A palletizer's row pusher runs on two level beams, one each side, and needs a sliding block at each end. 24 a year, two per machine.

The beam is a stainless plate on edge, 70 mm high and 12 mm thick. The pusher's end plate stands 27 mm from the beam's near face, and a 1 mm shim goes between end plate and block. Two M8 bolts, one 28 mm above the other and centred on the beam's height, come through the end plate from the pusher's side.

The block carries about 50 N of weight and a pitching moment of up to 64 N m. It moves 1.6 m at 0.5 m/s. At each end of travel, a 20 mm rubber stop, centred 14 mm from the beam's near face, meets the block's end with up to 0.8 kN.

Wet, cold, no grease near the cartons.

It has to slide dry on wet stainless steel, so the block is HDPE, milled from solid: 120 mm long, 90 high and 36 thick. A mould would not pay at 24 a year.

A groove 71 mm wide takes the 70 mm beam with 0.5 mm of play above and below. Its floor is 25.5 mm from the back, which leaves 0.5 mm to the beam's face after the shim. The lips reach 10 mm over the beam's edges and carry the weight.

The length answers the pitching moment: 64 N m over about 80 mm gives 800 N at each end. Spread over half a lip, 60 x 10 mm, that is 1.3 MPa.

The rubber stop meets the solid 25.5 mm behind the groove and not a lip. HDPE holds threads poorly, so two 10.5 mm holes take self-tapping steel M8 inserts.

CAD program (CadQuery, mm):

```python
"""Pusher slider. Its back, toward the end plate, lies on Z = 0 and its groove opens toward +Z; X is up, Y runs along the beam."""

import cadquery as cq

SIDES = (-1, 1)
ON_BASE = (True, True, False)
HEAD_ANCHOR_PLANE = 15
INSERT_PILOT = 10.5
SHOE_PLAY = 0.5
SHIM_T = 1
LUG_T = 8
BEAM_H = 70
PUSHER_CHAIN_X = 510
PUSHER_BEAM_X = 560
PUSHER_END_X = PUSHER_CHAIN_X + HEAD_ANCHOR_PLANE
SLIDER_L = 120
SLIDER_W = 90
SLIDER_H = 36
SLIDER_SCREWS = 28
SLIDER_FLOOR = PUSHER_BEAM_X - SHOE_PLAY - PUSHER_END_X - LUG_T - SHIM_T
SLIDER_HOLES = [(s * SLIDER_SCREWS / 2, 0) for s in SIDES]
width = SLIDER_W
length = SLIDER_L
height = SLIDER_H
floor = SLIDER_FLOOR
groove = BEAM_H + 2 * SHOE_PLAY
screws = SLIDER_HOLES

shoe = (
    cq.Workplane("XY")
    .box(width, length, height, centered=ON_BASE)
    .cut(
        cq.Workplane("XY")
        .workplane(offset=floor)
        .box(groove, length, height, centered=ON_BASE)
    )
    .faces("<Z")
    .workplane(origin=(0, 0, 0))
    .pushPoints(screws)
    .hole(INSERT_PILOT)
)

result = shoe
```
